Two 75 mm square tubes with 4 mm walls meet in a mitred, welded corner on the leg of a field gantry. One is level, the other slopes down from it at 42 degrees. The wheel's load tries to open this corner with 1.5 kN m, again and again as the machine rolls. Design the reinforcement for its inner side.

- Two pieces share each corner, one near each side of the tubes.
- The tubes' inner faces are flat over 63 mm of their width, and rounded beyond.
- The mitre's weld stands proud across the corner.
- Nothing passes close below.
- The part is welded in place, outdoors for life.
- 240 a year.

At the mitre the tubes alone would bear 1.5 kN m / 24.6 cm³ = 61 MPa, right at a weld and under a load that repeats. A web across the inner corner takes part of the pull and moves the peak out to the web's tips. There the tube has no joint, but it bears its full bending and the web's own welds end on its stretched face. A crack would start there, so these welds run round the tips without a stop and are ground smooth.

The piece is a triangle with two legs of 105 mm, longer than the tube is deep, at 138 degrees: 180 less the slope of 42. Its corner is cut off 8 mm along each leg to clear the mitre's weld. At so wide an angle that leaves 8 mm x cos 69° = 2.9 mm over the corner, so a bead that stands higher is ground down there before the piece goes on.

It is laser-cut from 5 mm S235, a little thicker than the tube's wall. At that thickness a pair fits near the edges of the flat faces, where the side walls back them up. The shape is symmetrical, so it can't be fitted the wrong way round.

The model, in build123d:

```python
"""Top gusset."""

import math
from build123d import *

GUSSET_T = 5
ARCH_SLOPE = 42
TOP_GUSSET = 105


def polar(length, degrees):
    return Vector(length * math.cos(math.radians(degrees)), length * math.sin(math.radians(degrees)))


def outline(*corners, mode=Mode.ADD):
    """A polygon in the open sketch; a corner (x, y, r) is rounded."""
    points = [Vector(*c[:2]) for c in corners]
    if sum(a.cross(b).Z for a, b in zip(points, points[1:] + points[:1])) < 0:
        points.reverse()
    shape = Face(Wire.make_polygon(points))
    for x, y, radius in [c for c in corners if len(c) == 3]:
        shape = shape.fillet_2d(radius, shape.vertices().sort_by_distance((x, y, 0))[:1])
    add(shape, mode=mode)


a = TOP_GUSSET
b = TOP_GUSSET
angle = 180 - ARCH_SLOPE
t = GUSSET_T
clip = 8

with BuildPart() as web:
    with BuildSketch():
        outline((clip, 0), (a, 0), tuple(polar(b, angle))[:2], tuple(polar(clip, angle))[:2])
    extrude(amount=t)

result = web.part
```
